Design the closed side wall of a rail cart's welded steel body. Dimensions run from the cart's middle, and upward from the rail's top.

The end walls' inner faces are at ±594. Cross bars 20 thick end against this wall's inner face, 319 from the track's centre, at ±100 to 160 and ±430 to 470; their tops, and the deck's underside, are at 522. Two upright 6 mm bars for the battery drawer end on it at −116 and +206, from 79 to 179 high, each bringing 0.3 kN. A limit-switch bracket 64 wide, centred at −217, has its upper end at 137 and is joined to the wall. Buffer plates touch it in two corners, at 100 to 159 and 370 to 430.

Wheels of 200 diameter turn about points at ±440, 100 high. Their outer faces are 330 from the track's centre. 40 a year.

The wheels reach 330 from centre and the wall starts at 319, so they pass through its plane and need arches. I cut each as a 120 mm radius about the axle, which leaves 20 mm round the tread.

The lower edge is at 100, level with the axles. There the arches are clean half circles, the bracket gets a 37 mm lap for its weld, and the drawer's bars are held over 79 of their 100 mm. The top edge is level with the bars at 522, and the ends butt against the end walls, so the blank is 1,188 × 422.

One flat piece of 6 mm S235 is laser-cut, arches included, and welded to the frame before painting. The loads from the drawer are slight; 6 mm gives a wall that takes fillet welds from the much thicker bars.

The model, in FreeCAD:

```python
"""Plain side, drawn flat: y runs upward from the wheel flanges' lowest point, 15 below the rail's top; z = 0 is the inner face."""

import FreeCAD as App
import Part
from FreeCAD import Vector

WHEEL_D = 200
WHEELBASE = 880
FLANGE_H = 15
RAIL_Z = FLANGE_H  # top of the rails, on which the treads run
AXLE_X, AXLE_Z = WHEELBASE / 2, RAIL_Z + WHEEL_D / 2
DECK_T = 8
DECK_Z = RAIL_Z + 530
BODY_L = 1200
SILL = RAIL_Z + 100
WALL = 6
ARCH_R = 120
BAR_TOP = DECK_Z - DECK_T
INNER_X = BODY_L / 2 - WALL

wall = Part.makeBox(2 * INNER_X, BAR_TOP - SILL, WALL, Vector(-INNER_X, SILL, 0))
for x in (-AXLE_X, AXLE_X):
    wall = wall.cut(Part.makeCylinder(ARCH_R, WALL + 2, Vector(x, AXLE_Z, -1)))

result = wall
Part.show(result)
```
